Two openings in a steel machine frame, each 434 mm wide and 462 mm high, are closed by flush steel panels 1.5 mm thick, and each upright edge needs something to screw the panel to: 240 pieces a year. From the opening's lower edge the M5 screws sit at 38 and 420 mm, 14 mm in from the upright, and on one edge of each opening an interlock switch with an M12x1 barrel sits on the same line at 213 mm, held in by the panel. Beside the upright the panel leaves a 2 mm gap, through which nobody should see or poke between the screws, and someone may lean on the panel with 200 N.

Separate tabs would each need placing before welding, and would leave the gap open. One laser-cut strip of 4 mm S235 joins them, so the screw pitch comes from the cutter.

A spine 8 mm wide lies against the upright and backs the 2 mm gap between the end tabs. Three tabs, 25 mm wide, reach 24 mm from the upright. The outer two are tapped M5, 382 mm apart; the third is tapped M12x1, 16 mm off the middle. Four millimetres give the M5 five turns.

The M5 holes are symmetrical about the middle, so one piece, turned round or over, serves all four edges. Where no switch is fitted its hole stays empty.

Leaning just inside one screw presses the panel on the tab's tip with 200 N, 24 mm from the weld: 4800 N mm on a 25 x 4 section is 72 MPa, under a third of the 235 MPa at which the steel yields. The tabs' free corners are rounded to 4 mm.

The part in OpenSCAD (millimetres):

```openscad
// Indexer strip, as it lies on a left upright: y runs up from midway between the M5 screws,
// x = 0 is the screws' line, and the panel lies on z = 0.
// Heights are given over the floor; the opening's lower edge is at 87.

$fn = 96;

TAB_W = 25;
TAB_L = 24;
TAB_T = 4;
TAB_SPINE = 8;
TAB_R = 4;
SCREW_INSET = 14;  // from the frame to the panel screws
SCREW_D = 5;
PANEL_SWITCH_D = 12;
PANEL_SWITCH = 300;  // height of the panel switch over the floor

row = [125, 507];  // heights of the panel screws over the floor
middle = (row[0] + row[1]) / 2;
screws = [for (v = row) v - middle];
switch = PANEL_SWITCH - middle;

eps = 0.01;


// A tab about a hole at the origin, with its free corners rounded.
module tab() {
    hull() {
        translate([-SCREW_INSET, -TAB_W / 2])
            square([TAB_SPINE, TAB_W]);
        for (side = [-1, 1])
            translate([TAB_L - SCREW_INSET - TAB_R, side * (TAB_W / 2 - TAB_R)])
                circle(r = TAB_R);
    }
}


module hole(d, v) {
    translate([0, v, -TAB_T - eps])
        cylinder(d = d, h = TAB_T + 2 * eps);
}


difference() {
    translate([0, 0, -TAB_T])
        linear_extrude(height = TAB_T)
            union() {
                translate([-SCREW_INSET, screws[0]])
                    square([TAB_SPINE, screws[1] - screws[0]]);
                for (v = concat(screws, [switch]))
                    translate([0, v])
                        tab();
            }
    for (v = screws)
        hole(SCREW_D, v);
    hole(PANEL_SWITCH_D, switch);
}
```
